- Design a block that holds plates apart in a bolt-together robot kit.
- Used crosswise, it fills a 12 mm gap between two plates. M3 bolts pass through it at the middle and 12 mm to either side. In some blocks a 3.2 mm steel shaft takes the middle hole instead, and a link of the robot's lift turns on it beside the block.
- Used endwise, it keeps two plates 36 mm apart. An M3 screw enters each end on the axis, 4 to 4.5 mm deep, and is undone and refitted many times.
- Some M3 nuts (5.5 mm across flats, 2.4 thick) end on this block. They must not turn or stand proud.
- Both uses can occur in one block at once.
- Worst pull: a child lifts the 1.1 kg robot by a deck on two of these, 5.4 N each.
- Indoor use; 120,000 a year.

The two gaps give the outside: a bar of 12 x 12 x 36 mm with 1 mm edges. It is moulded in ABS. Its holes run along three axes: the mould halves form those on one, and four slides the rest.

Three 3.4 mm holes cross it at the middle and 12 mm either way. One face has hexagonal traps, 5.8 mm across flats and 3 mm deep, so a 2.4 mm nut sits below the surface and cannot turn. On the opposite face each hole opens to 5 mm.

Plastic threads would wear out with repeated building. Each end therefore has a 4 mm bore, 6 mm deep, for a brass M3 insert 4 mm long. The screw can go in 4.5 mm before it meets a bolt centred in the outer cross hole, but only 4.3 mm if that bolt lies 0.2 mm toward the end, as its 3.4 mm hole allows. Both uses therefore fit in one block at 4 mm, but not surely at 4.5 mm: beside a bolt in the outer hole, such a screw needs a 0.5 mm washer under its head, which leaves at least 0.3 mm of clearance.

Two 5 mm holes run the other way, 6 mm either side of the middle. They take material out of a bar that would otherwise be thick and slow to cool.

The model, in build123d:

```python
"""Short pillar."""

import math
from build123d import *

PITCH = 12  # between the holes of frames and pillars
HOLE = 3.4  # ISO 273 clearance for M3; shafts run in it too
DRAFT, CORE_DRAFT = (math.tan(math.radians(angle)) for angle in (0.6, 1))  # the first is not used here; the second tapers the 5 mm mouths
TRAP_FLATS, TRAP_DEPTH, PILLAR_HOLE = 5.8, 3, 5
INSERT_D = 4
PILLAR_SHORT = 3 * PITCH
PILLAR_EDGE = 1
TOP = (Align.CENTER, Align.CENTER, Align.MAX)
length = PILLAR_SHORT

count, half = round(length / PITCH), PITCH / 2
along_x = [(k - (count - 1) / 2) * PITCH for k in range(count)]
with BuildPart() as bar:
    Box(PITCH, PITCH, length)
    fillet(bar.edges().filter_by(Axis.Z), PILLAR_EDGE)
    with Locations(*[Location((half, 0, z), (0, 90, 0)) for z in along_x]):
        Hole(HOLE / 2, PITCH)
        Cone(PILLAR_HOLE / 2 - TRAP_DEPTH * CORE_DRAFT, PILLAR_HOLE / 2, TRAP_DEPTH, align=TOP, mode=Mode.SUBTRACT)
    with BuildSketch(*[Plane((-half, 0, z), (0, 1, 0), (-1, 0, 0)) for z in along_x]):  # nut traps in the back
        RegularPolygon(TRAP_FLATS / 2, 6, major_radius=False)
    extrude(amount=-TRAP_DEPTH, taper=1, mode=Mode.SUBTRACT)
    with Locations(*[Location((0, half, z + half), (-90, 0, 0)) for z in along_x[:-1]]):
        Hole(PILLAR_HOLE / 2, PITCH)
    with Locations(Location((0, 0, length / 2)), Location((0, 0, -length / 2), (180, 0, 0))):
        Hole(INSERT_D / 2, half)

result = bar.part
```
